We need the floor member that carries a headstock of the welding cell and ties it to the track; 24 a year.

Measure from its track end. There it meets an upright joint plate, 300 wide and 160 high. It lies on two anchor plates, 12 mm thick, centred at 834 and 3,250 mm. On top stand a column's foot plate (340 across, 440 along) at 1,154, a 60 mm square post at 3,004 and an 80 mm square post at 3,274. The top must lie 112 mm above the floor, level with the track's own sleepers.

The column brings up to 4.5 kN m, which bends the member along its length. It must not reach past 3,700 mm. The hall is dry, with spatter and grit.

The anchor plates take 12 mm of the 112, which leaves a height of 100. The last post ends at 3,274 + 40 = 3,314 mm, so the length is 3,350.

Box section of 200 × 100 × 6 mm in S235 is a stock size, and sawing is all it needs. Laid flat, it is a broad footing for column and posts, and being closed it also resists twist. Its section modulus is about 116,000 mm³, so even if it took the whole moment alone, the stress is 4,500,000 / 116,000 = 39 MPa.

It has no holes. Plates and posts are welded to its flat faces, which leaves their positions to the welding jig and the saw cut uncritical. It weighs about 90 kg, which two people can handle with a hoist.

The part in OpenSCAD (millimetres):

```openscad
// Long sleeper, drawn on end: z runs along it from the middle of its track end, and y is upward as it lies.

$fn = 96;

wide = 200;
high = 100;
wall = 6;
length = 3350;

eps = 1;

module rounded(wide, high, radius) {
    offset(r = radius)
        square([wide - 2 * radius, high - 2 * radius], center = true);
}

// Box section to EN 10219.
module sawn(wide, high, wall, length) {
    difference() {
        linear_extrude(height = length)
            rounded(wide, high, 2 * wall);
        translate([0, 0, -eps])
            linear_extrude(height = length + 2 * eps)
                rounded(wide - 2 * wall, high - 2 * wall, wall);
    }
}

sawn(wide, high, wall, length);
```
